The legs of a drone come off for transport. Each leg slides up into a fixed metal ferrule, which takes all bending. What is missing is the piece that holds the leg in, tightened by hand.

Datum: the ferrule's lower end on the leg's axis; z up along the leg.

- Leg: carbon tube, 22 mm outside.
- A ring 26 mm across is bonded to the leg from z = -5 to 0. Its upper face must be pressed against the ferrule.
- The ferrule has an outside thread M28 x 1.5 from z = 0 to 14, where a 32 mm socket begins.
- In flight the leg and its load pull down with up to 30 N, and the rotors shake it at about 55 Hz. It must not work loose.
- When undone, the piece stays on the leg.
- Rain and mud, -20 to 50 °C; 200 a year.

With a thread on the ferrule and a ring on the leg, the answer is a union nut. Apart from a knurl it is all round surfaces, so it is turned from 6061-T6 and black anodised.

The nut is 33 mm across and 26 mm long, from z = -13 to 13. That gives about 12 mm of thread and leaves 1 mm to the socket, so it always tightens on the ring and never on the socket. An inner shoulder at z = -5 lifts the ring. The wall outside the thread is 2.5 mm. For 30 N all this is ample; the size comes from the thread and from the hand. But wet or muddy fingers slip on a smooth outside, so it has a straight knurl of 1 mm pitch, cut 0.4 mm deep on the lathe; that leaves 2.1 mm of wall outside the thread. At 0.5 mm the grooves, with their flanks at 90°, would meet in knife edges. The knurl runs out through the chamfers at both ends, so that the cutting wheels can start from a free edge.

Below the shoulder the bore is 22.4 mm, which slides on the leg. A groove there, 24.4 mm across and 2 mm wide, takes an O-ring of 1.5 mm cord and squeezes it by a fifth. Its friction on the tube keeps the nut from shaking loose. Round the groove the outside necks down to 27 mm.

The part in build123d (millimetres):

```python
"""Leg collar. Z runs up the leg; the ferrule's lower end is at z = 244 here, not at 0."""

from build123d import *

RING_SQUEEZE = 0.2
LEG_D = 22
FERRULE_SPAN = (244, 274)
LEG_THREAD = 28
COLLAR_D = 33
COLLAR_SPAN = (231, 257)
KNURL_GROOVES, KNURL_DEPTH = 104, 0.4  # a pitch of 1 mm, for wet and muddy fingers
LEG_RING_H = 5
COLLAR_RING_Z, COLLAR_RING_CORD = 235, 1.5  # its friction keeps the collar from shaking loose
CUT = Mode.SUBTRACT
Z = Vector(0, 0, 1)
FROM_BASE = (Align.CENTER, Align.CENTER, Align.MIN)


def rod(at, along, d, length, mode=Mode.ADD):
    with Locations(Plane(at, z_dir=along)):
        Cylinder(d / 2, length, align=FROM_BASE, mode=mode)


def bore(at, along, d, length):
    rod(at, along, d, length, CUT)


def outline(corners, radius=0, plane=Plane.XY, inset=0):
    """A polygon with rounded corners, as a sketch on a plane."""
    area = sum(a[0] * b[1] - a[1] * b[0] for a, b in zip(corners, [*corners[1:], corners[0]]))
    with BuildSketch(plane) as sketch:
        Polygon(*(corners if area > 0 else corners[::-1]), align=None)
        if inset:
            offset(amount=-inset, kind=Kind.INTERSECTION)
        if radius:
            fillet(sketch.vertices(), radius)
    return sketch.sketch


def turned(profile, axis=Axis.Z, mode=Mode.ADD):
    """Revolves corners (radius, place along the axis)."""
    if axis == Axis.Z:
        revolve(outline(profile, plane=Plane.XZ), axis, mode=mode)
    else:
        revolve(outline([(along, r) if axis == Axis.X else (r, along) for r, along in profile]), axis, mode=mode)


RING_Z = FERRULE_SPAN[0] - LEG_RING_H
COLLAR_PROFILE = [(LEG_D / 2 + 0.2, COLLAR_SPAN[0]), (13, COLLAR_SPAN[0]), (13.5, COLLAR_SPAN[0] + 0.5), (13.5, RING_Z - 3), (COLLAR_D / 2 - 1.5, RING_Z - 3), (COLLAR_D / 2, RING_Z - 1.5),
                  (COLLAR_D / 2, COLLAR_SPAN[1] - 1), (COLLAR_D / 2 - 1, COLLAR_SPAN[1]), (LEG_THREAD / 2, COLLAR_SPAN[1]), (LEG_THREAD / 2, RING_Z), (LEG_D / 2 + 0.2, RING_Z)]
COLLAR_GROOVE_D, COLLAR_GROOVE_W = LEG_D + 2 * (1 - RING_SQUEEZE) * COLLAR_RING_CORD, 2

with BuildPart() as collar:
    turned(COLLAR_PROFILE)
    bore((0, 0, COLLAR_RING_Z - COLLAR_GROOVE_W / 2), Z, COLLAR_GROOVE_D, COLLAR_GROOVE_W)
    with BuildSketch(Plane.XY.offset(RING_Z - 3)):  # the knurl's grooves, which run out through both chamfers
        with PolarLocations(COLLAR_D / 2, KNURL_GROOVES, 180 / KNURL_GROOVES):
            Rectangle(KNURL_DEPTH * 2 ** 0.5, KNURL_DEPTH * 2 ** 0.5, rotation=45)
    extrude(amount=COLLAR_SPAN[1] - RING_Z + 3, mode=CUT)

result = collar.part
```
